A toy bulldog needs a nose on the front of its muzzle. Measure from the muzzle's flat front face and the axis of the round hole in it.

1. The hole is 4.9 mm across and 3 mm deep. Behind it a 1.4 mm wall passes a 2.2 × 6.5 mm tapping screw, driven from inside the head.
2. A recess in the muzzle's top edge is 19.2 mm wide. Its floor is 3.8 mm above the axis, and it runs 2.8 mm back from the face.
3. The visor begins 5.5 mm above the axis; stay below it.
4. Stand no more than 5 mm ahead of the face.
5. The nose must not turn, and it must stand a child's tug of 30 N.
6. We need 100,000 a year.

One screw from behind has to hold the nose, and something else has to stop it turning. I mould it in black ABS, so it needs no paint.

A 4.6 mm boss fills the hole and takes the screw. With 1.4 mm of wall under the head, 5.1 mm of screw enters the 5.7 mm pilot, which stops 1.3 mm short of the front. A lip 19 mm wide and 1.3 mm thick lies in the recess on top; it keeps the nose level and covers the muzzle's edge.

The body stands 4 mm proud. Solid, that would be thick enough to sink, so a pocket 2.4 mm deep leaves 1.6 mm at the front. Two pockets, one on each side of the boss, would leave the middle above the screw 4 mm thick, and it could sink. So a single one runs round the boss's sides and top. It reaches up to 3.5 mm above the axis and passes over the boss 1.1 mm high, which leaves about 1.5 mm above and below it. The thickest spot, where the boss joins the bottom wall, is about 2.1 mm. The sides lean 2° for release, and the front edges are rounded by 1.3 mm. The gate sits underneath, out of sight.

The part in CadQuery (millimetres):

```python
"""Nose, placed as in the whole toy: X runs backward and Z up; the muzzle's face lies at x = -65.5, the hole's axis at y = 0, z = 127.5."""

import math
import cadquery as cq

DRAFT = 1
MUZZLE_TIP = (-65.5, [(17, 114), (11.5, 131.6, 3)])
NOSE = (-69.5, -62.8, 19, 124.8, 132.6)  # front, back, width, bottom, top
NOSE_LIP = 1.3
NOSE_JOINT = (-62.5, 0, 127.5)
PILOT = 1.7
BOSS_D = 4.8


def facing_front(x, z):
    """Workplane centred at (x, 0, z), with its normal toward the front."""
    return cq.Workplane(cq.Plane(origin=(x, 0, z), xDir=(0, 1, 0), normal=(-1, 0, 0)))


def rounded(width, height, radius):
    return cq.Sketch().rect(width, height).vertices().fillet(radius)


def post(at, way, d, length, draft):
    """A round post of diameter d at its start; with draft it grows on the way, with negative draft it narrows."""
    grow = length * math.tan(math.radians(draft))
    return cq.Solid.makeCone(d / 2, d / 2 + grow, length, cq.Vector(*at), cq.Vector(*way))


def pilot(at, depth, d=PILOT):
    """A cored hole for a tapping screw, running toward the front."""
    r = d / 2 + 0.05
    return (
        cq.Workplane("XY", origin=at)
        .polyline([(0, 0), (0, r + 0.3), (-0.3, r), (-depth, r - 0.01 * depth), (-depth, 0)])
        .close()
        .revolve(360, (0, 0), (1, 0))
    )


front, back, width, bottom, top = NOSE
tip = MUZZLE_TIP[0]

nose = (
    facing_front(back, (bottom + top) / 2)
    .placeSketch(rounded(width, top - bottom, 1.8))
    .extrude(back - front, taper=2)
    .faces("<X")
    .edges()
    .fillet(1.3)
)
muzzle = cq.Workplane("XY", origin=(tip, 0, 0)).box(
    -tip, 2 * width, top - NOSE_LIP, centered=(False, True, False)
)
pocket = (
    facing_front(tip, NOSE_JOINT[2] + 1.15)
    .placeSketch(rounded(15.8, 4.7, 0.6))
    .extrude(2.4, taper=DRAFT)
)
boss = post(NOSE_JOINT, (-1, 0, 0), BOSS_D - 0.2, NOSE_JOINT[0] - tip + 2.6, DRAFT)

result = (
    nose.cut(muzzle)
    .cut(pocket)  # cored round the boss's sides and top
    .union(boss)  # through the pocket into the front wall
    .cut(pilot(NOSE_JOINT, 5.7))
)
```
